A folding stay props the lid of a parts washer, and this is its upper arm, between the knee and a rocker under the lid; 8,000 are needed a year. Measured from the 5 mm knee pin, the lower link is 16.6 mm wide with its front face 12 mm ahead of the pin, and the arm must stop on that face when the two pin lines stand 9.1° past straight, pushed there by a spring leg that bears forward on it 33 mm above the pin. A second 5 mm pin, 171.4 mm up, carries the rocker, whose cheeks are 20.8 mm apart and whose web must butt on the arm 7.5 mm above that pin; a fusible link on an M4 screw at 146.4 mm pulls upward with up to 200 N, 18.1 mm ahead of the pins, while the lid thrusts down with 315 N.

The arm has to nest over one part, fit inside another and stop the knee, so I make it a channel, open to the rear. It is stamped from 1.21 mm DC01 and zinc-plated.

At 20 mm outside and 17.6 mm inside, it clears the link by about 0.5 mm a side and the rocker's cheeks by 0.4 mm. The inside of its web lies 14.5 mm ahead of the pins and runs 14.7 mm below the knee. There its end meets the link's face at 9.1°, so the stop needs no extra piece. 

The web's front face, at 15.7 mm, leaves room for a 2 mm spacer behind the fusible link. At the other end the web stops 7.5 mm past the upper pin, where the rocker butts.

That pin is loaded most: 315 + 200 = 515 N on two edges of 5 x 1.21 mm is 43 MPa. The pin holes are 5.3 mm, for free turning.

CAD program (build123d, mm):

```python
"""Stay channel."""

from math import asin, cos, degrees, radians, sin, sqrt
from build123d import *

THIN = 0.91
MID = 1.21
FLOOR_Z = 605
TANK_W = 470
TANK_H = 262
DRAFT = 1.5
RIM = 23
RIM_Z = FLOOR_Z + TANK_H
LID_OPEN = 54
HAT_H = 18
HAT_Y = -16
KNUCKLE_R = 1.75
LEAF_T = MID
HINGE_Y, HINGE_Z = TANK_W / 2 + RIM + KNUCKLE_R + LEAF_T, RIM_Z + THIN + KNUCKLE_R + LEAF_T
PIN_HOLE = 5.3
LINK_L = 80
LINK_WEB = 12
CHANNEL_W = 20
CHANNEL_WEB = 14.5
EYE = 7.5
OVER = 5
ROCKER_UP = 25
ROCKER_BACK = 14
STAY_FACE = CHANNEL_WEB + MID
FUSE_L = 42
FUSE_UP = 17
LID_CLEVIS_H = 14
WALL_CLEVIS_H = 18
WALL_CLEVIS_UP = 238
SCREW_HOLE = 4.8


def trough(width, height, t):
    return [(-width / 2, height), (-width / 2, 0), (width / 2, 0), (width / 2, height)], t, (t, t)


CHANNEL = trough(CHANNEL_W, STAY_FACE + EYE, MID)
REAR_WALL = Location((0, TANK_W / 2, FLOOR_Z), (-DRAFT, 0, 0))
OPEN = Location((0, HINGE_Y, HINGE_Z), (-LID_OPEN, 0, 0)) * Pos(0, -HINGE_Y, -HINGE_Z)
WALL_CLEVIS = REAR_WALL * Location((0, -THIN, WALL_CLEVIS_UP), (90, 0, 0))


def point(frame, *xyz):
    return (frame * Pos(*xyz)).position


STAY_FOOT = point(WALL_CLEVIS, 0, 0, WALL_CLEVIS_H)
HEAD_SHUT = Vector(0, HAT_Y, RIM_Z - HAT_H - LID_CLEVIS_H)
STAY_HEAD = point(OPEN, *HEAD_SHUT)
SPAN = STAY_HEAD - STAY_FOOT
ARM = sqrt(SPAN.length ** 2 - (LINK_L * sin(radians(OVER))) ** 2) - LINK_L * cos(radians(OVER))  # knee to lid pin
CHANNEL_L = sqrt(ARM ** 2 - ROCKER_BACK ** 2) - ROCKER_UP
KNEE_BEND = OVER + degrees(asin(ROCKER_BACK / ARM))
HEEL = (CHANNEL_WEB * cos(radians(KNEE_BEND)) - LINK_WEB) / sin(radians(KNEE_BEND))  # the web below the knee is the stop


def faces_of(points, t, radii):
    """Both faces of a sheet section, as corners (u, v, radius)."""
    ways = [(Vector(b) - Vector(a)).normalized() for a, b in zip(points, points[1:])]
    near, far = [], []
    for p, a, b, r in zip(points, ways[:1] + ways, ways + ways[-1:], (0, *radii, 0)):
        across = Vector(0, 0, 1).cross(a + b) * t / (1 + a.dot(b))
        turn = a.cross(b).Z
        near.append((*p, r + t * (turn > 0)))
        far.append((p[0] + across.X, p[1] + across.Y, r + t * (turn < 0)))
    return near, far


def outline(corners):
    with BuildSketch() as sketch:
        with BuildLine():
            FilletPolyline([c[:2] for c in corners], radius=[c[2] for c in corners], close=True)
        make_face()
    return sketch.sketch


def profile(section):
    near, far = faces_of(*section)
    return outline(near + far[::-1])


def strip(section, length):
    """A bent section along x, its u on y and its v on z."""
    with BuildPart() as part:
        with BuildSketch(Plane.YZ):
            add(profile(section))
        extrude(amount=length / 2, both=True)
    return part.part


def stay_arm(section, web, start, end, holes):
    """A channel along x; its pins cross it along y, and its web lies under them."""
    with BuildPart() as arm:
        with Locations(((start + end) / 2, 0, -web)):
            add(strip(section, end - start))
        fillet(arm.edges().filter_by(Axis.Y).group_by(Axis.Z)[-1], EYE - 1)
        with Locations(Plane.XZ), Locations(*holes):
            Cylinder(PIN_HOLE / 2, 2 * CHANNEL_W, mode=Mode.SUBTRACT)
    return arm.part


with BuildPart() as channel:
    add(stay_arm(CHANNEL, STAY_FACE, -HEEL, CHANNEL_L + EYE, [(0, 0), (CHANNEL_L, 0)]))
    with Locations((CHANNEL_L + FUSE_UP - FUSE_L, 0, 0)):
        Hole(SCREW_HOLE / 2)

result = channel.part
```
